- Two of these keep parts apart along a 20 mm crank shaft: one between a ball bearing and a belt pulley, one between a ball bearing and a crank.
- Gap to fill, face to face: 9 mm in both places.
- Bearing: 6004. Only its inner ring, 27 mm across at the face, may be touched; the seal beside it stands still.
- The end screw of the crank clamps the stack with up to 15 kN.
- Turns with the shaft at up to 113 rpm.
- Indoors; the outer one is partly in view.
- 400 a year.

The clamp load passes through this ring, so it is steel. Free-cutting bar turns quickly, and one chucking drills, bores and parts it.

The outside is 26 mm, so the ring stays on the 27 mm inner ring and can't rub the seal. The bore is 20.1 mm and slides over the shaft. The section left is π/4 × (26² − 20.1²) = 214 mm², and 15 kN press it with 70 MPa.

The length is 9 mm, the same for both places, so the fitters can't mix them up. One end has 0.3 mm chamfers inside and out. The ring is blackened.

The model, in build123d:

```python
"""Leg spacer."""

from functools import cache
from build123d import *

CRANK_PULLEY_X = -35
COUNTER_PULLEY_X = 21
B6001, B6002, B6003, B6004 = (12, 28, 8), (15, 32, 9), (17, 35, 10), (20, 42, 12)  # ISO 15: bore, outside, width
LEG_BEARINGS, COUNTER_BEARINGS = (-6, 28), (-8, 9)
CRANK_X, ARM_CRANK_X = 49, 58  # the arm cranks sweep past their cover and leave a finger 13 of room; ISO 20957-5 asks 10
PEDAL_BEARINGS, PIVOT_BEARINGS = (74.5, 94.5), (81.5, 97.8)  # of the pedals and of the grips
CASE_W = 71
WHEEL_HUB = (8, 22.5)
ARM_SHIMS = 1.5  # under the right cap shims set the backlash; under the left one a wave washer holds the shaft against them


def steps(start, *rows, edge=0.5, inside=False):
    """Turned outline (radius, z) through rows of (diameter, z at its end), with every outer corner chamfered."""
    sign, points, z = -1 if inside else 1, [], start
    for k, (d, end) in enumerate(rows):
        before = sign * (d - rows[k - 1][0]) / 2 if k else edge * 2
        after = sign * (d - rows[k + 1][0]) / 2 if k < len(rows) - 1 else edge * 2
        first, last = (min(edge, step / 2, (end - z) / 3) for step in (before, after))
        points += [(d / 2 - sign * first, z), (d / 2, z + first)] if first > 0 else [(d / 2, z)]
        points += [(d / 2, end - last), (d / 2 - sign * last, end)] if last > 0 else [(d / 2, end)]
        z = end
    return points


def half_section(outside, inside=None):
    """Sketch on XZ between an outer and an inner turned outline."""
    inside = inside or [(0, outside[0][1]), (0, outside[-1][1])]
    with BuildSketch(Plane.XZ) as section:
        Polygon(*outside, *inside[::-1], align=None)
    return section.sketch


def tube(bore, d, length):
    return [(d / 2, 0), *steps(0, (d, length), edge=0.3)[2:]], [((bore + 0.1) / 2, 0), *steps(0, (bore + 0.1, length), edge=0.3, inside=True)[2:]]


ARM_BEARING = CASE_W / 2 - ARM_SHIMS - B6003[2]
SPACERS = {"Leg spacer": tube(B6004[0], 26, CRANK_X - LEG_BEARINGS[1] - B6004[2]), "Crank spacer": tube(B6004[0], 26, CRANK_X + CRANK_PULLEY_X),
           "Arm spacer": tube(B6003[0], 22, ARM_CRANK_X - ARM_BEARING - B6003[2]),
           "Counter spacer": tube(B6002[0], 20, COUNTER_BEARINGS[1] - COUNTER_BEARINGS[0] - B6002[2]),
           "Pulley spacer": tube(B6002[0], 20, COUNTER_PULLEY_X - COUNTER_BEARINGS[1] - B6002[2]), "Pedal spacer": tube(B6004[0], 26, PEDAL_BEARINGS[1] - PEDAL_BEARINGS[0] - B6004[2]),
           "Pivot spacer": tube(B6001[0], 16, PIVOT_BEARINGS[1] - PIVOT_BEARINGS[0] - B6001[2]), "Gear shim": tube(B6003[0], 22, ARM_BEARING - WHEEL_HUB[1])}


@cache
def make_spacer(name):
    with BuildPart() as spacer:
        revolve(half_section(*SPACERS[name]), Axis.Z)
    return spacer.part


result = make_spacer('Leg spacer')
```
